Two motor leads, 0.9 mm each, run along an open channel in the top of each folding arm. Design what closes it.

Distances run outward from the arm's pivot axis, heights from the arm's top face. The channel is 13.2 mm wide and 6.7 deep, and ends at 31. A hub of 5 mm radius stands at the pivot. Four small ledges, at 10 and 25.5 along both walls, lie at −1.2. At 23.2 a 1.7 mm tapping screw comes up through a pad whose top is at −5.6, and stands 4 mm out of it.

At the outer end is the round motor housing, 7 mm in radius about 35.5. Its wall has a notch 2.8 wide, open to its rim at +4; the leads pass through at about −4, and the rest of the notch should be shut. The fork's cheek sweeps 0.5 mm above the arm, so nothing may stand proud inboard of 28. No load but a fingertip. We need 400,000 a year, one pattern for left and right arms.

A flat ABS plate does most of this. It is 1.2 mm thick, so that on the ledges it lies flush with the arm's top and passes under the cheek. It is 12.96 mm wide, 0.12 mm clear of each wall, and starts at 7.5 mm to stay off the hub.

The outer end is hollowed to 7.15 mm radius to fit round the motor housing. From its middle a finger 2.6 mm wide rises 4 mm into the notch and closes it up to the rim, above the leads. Below the plate's underside, at −1.2, the notch stays open into the covered channel, down to the floor at −6.7. That misses the brief, which wants it shut but for the leads. The finger must also reach down to −3.3, 0.25 mm above the leads. The gap under them only the arm can shut: its notch must end just below the leads, not at the channel's floor.

One boss, 3.8 mm across, reaches down to the pad and takes the screw from below, so no head shows on top. Its pilot hole is 4.5 mm deep for the 4 mm of screw.

Everything is symmetrical about the arm's centre line, so one moulding serves both hands of arm. The tool parts at the top face and needs no slide.

The part in CadQuery (millimetres):

```python
"""Channel cover, in its place in the arm: x runs outward from the pivot axis, and the arm's top face lies at z = 35.5."""

import math
import cadquery as cq

WALL = 1.2
FINE_DRAFT = math.tan(math.radians(0.6))  # the boss
SCREW_HEAD_H = 1.4
PILOT_D = 1.35
BOSS_D = 3.8
ARM_LENGTH = 46
ARM_Z0 = 27.5
ARM_Z1 = 35.5
CHANNEL_START, CHANNEL_END, CHANNEL_HALF, CHANNEL_SCREW_X, WIRE_NOTCH = 7.5, 31, 6.6, 23.2, 2.8
CHANNEL_SEAT = ARM_Z0 + SCREW_HEAD_H + 1
POD_TOP = 39.5
LOBE_R = 7.0
MODULE = 0.3
PINION_TEETH = 11
GEAR_TEETH = 59
CENTRES = MODULE * (PINION_TEETH + GEAR_TEETH) / 2
MOTOR_X = ARM_LENGTH - CENTRES


def turned(at, *levels):
    """A round solid through (height, radius)."""
    outline = [(0, levels[0][0]), *[(r, z) for z, r in levels], (0, levels[-1][0])]
    return cq.Workplane("XZ", origin=(*at, 0)).polyline(outline).close().revolve(360, (0, 0), (0, 1))


def peg(at, d, z0, z1, draft=FINE_DRAFT):
    """A boss or core pin, d across at its tip z0, that widens toward its root z1."""
    return turned(at, (z0, d / 2), (z1, d / 2 + abs(z1 - z0) * draft))


def pilot(at, mouth, way, depth):
    """The hole for a tapping screw, with its lead-in."""
    return turned(at, (mouth - way * 0.1, PILOT_D / 2 + 0.3), (mouth + way * 0.2, PILOT_D / 2), (mouth + way * depth, PILOT_D / 2))


MOTOR_AT = (MOTOR_X, 0)

half, seat = CHANNEL_HALF - 0.12, CHANNEL_SEAT
cover = (
    cq.Workplane("XY", origin=(CHANNEL_START, 0, ARM_Z1 - WALL))
    .box(CHANNEL_END - 0.2 - CHANNEL_START, 2 * half, WALL, centered=(False, True, False))
    .cut(peg(MOTOR_AT, 2 * LOBE_R + 0.3, 30, 40, 0))
)

# a finger that closes the notch in the motor housing above the leads
x0, x1, side = MOTOR_X - LOBE_R, MOTOR_X - LOBE_R + 1.2, WIRE_NOTCH / 2 - 0.1
finger = (
    cq.Workplane("XZ")
    .polyline([(x0 - 1, ARM_Z1 - WALL), (x1, ARM_Z1 - WALL), (x1, ARM_Z1), (x1 - 0.05, POD_TOP), (x0 + 0.08, POD_TOP), (x0, ARM_Z1), (x0 - 1, ARM_Z1)])
    .close()
    .extrude(side, both=True)
)

result = (
    cover.union(finger)
    .union(peg((CHANNEL_SCREW_X, 0), BOSS_D, seat, ARM_Z1 - 0.5))
    .cut(pilot((CHANNEL_SCREW_X, 0), seat, 1, 4.5))
)
```
